A propeller guard for an indoor teaching quadcopter has an upper rail with four straight sides. Your part closes one corner of that rail.

Measured in plan from the craft's centre, it joins two upright posts at (160.75, 76) and (76, 160.75). An M3 screw goes down into each. At each post it lies on the round end of a flat bar 6.5 mm wide; one bar runs parallel to y, the other parallel to x.

The propeller turns below it, about (78.5, 78.5), and is 129 mm across. No blade tip may stand out beyond the rail. The craft is stored in a crate that leaves 185 mm from the centre to each wall.

It weighs 1.2 kg and may hit a wall or a table leg at 1 m/s, corner first. Afterwards the rail should spring back. Students replace broken pieces. Yearly need: 1,200.

A straight piece between the posts would have its outer edge 171 mm from the centre. The blade tip reaches 175.5 mm on the diagonal and would stand out by about 5 mm. The corner therefore has to bulge.

A quarter circle of 84.75 mm radius about (76, 76) runs smoothly into both bars, so the rail has no kink to catch on a table leg. Its inner edge stays 13.5 mm outside the blade tips in plan, and its outer edge is 164 mm from each centre line, well inside the crate.

The band is 6.5 mm wide like the bars, with round ends and a 3.2 mm hole in each. That leaves 1.65 mm of material beside the screw.

The bump brings 0.6 J. Glass-epoxy (FR4) stores about 3.9 J/cm³ before it breaks and returns to shape, where aluminium would stay bent. The arc is 2 mm thick, drilled and routed from sheet, where arcs nest inside one another. A corner-first hit still has to be tested.

The part in FreeCAD (millimetres):

```python
"""Guard arc."""

import math
import FreeCAD as App
import Part
from FreeCAD import Vector

SHEET = 2  # thickness of the arc
HOLE_M3 = 3.2
GUARD = 328
RAIL_W = 6.5
POST_X = 76
POST_Y = (GUARD - RAIL_W) / 2
ARC_R = POST_Y - POST_X


def polar(r, angle, across=0):
    """The point r along the ray at that angle, and across to its left."""
    c, s = math.cos(math.radians(angle)), math.sin(math.radians(angle))
    return Vector(r * c - across * s, r * s + across * c, 0)


def arc_band():
    """A quarter circle with round ends. The origin is its centre, (76, 76) from the craft's centre, and +x points outward along the diagonal."""
    half = RAIL_W / 2
    inner, outer = ARC_R - half, ARC_R + half
    edges = [
        Part.Arc(polar(outer, -45), polar(outer, 0), polar(outer, 45)).toShape(),
        Part.Arc(polar(outer, 45), polar(ARC_R, 45, half), polar(inner, 45)).toShape(),
        Part.Arc(polar(inner, 45), polar(inner, 0), polar(inner, -45)).toShape(),
        Part.Arc(polar(inner, -45), polar(ARC_R, -45, -half), polar(outer, -45)).toShape(),
    ]
    return Part.Face(Part.Wire(edges))


ARC_ENDS = [polar(ARC_R, angle) for angle in (-45, 45)]

arc = arc_band().extrude(Vector(0, 0, SHEET))
for end in ARC_ENDS:
    arc = arc.cut(Part.makeCylinder(HOLE_M3 / 2, SHEET, end))

result = arc
Part.show(result)
```
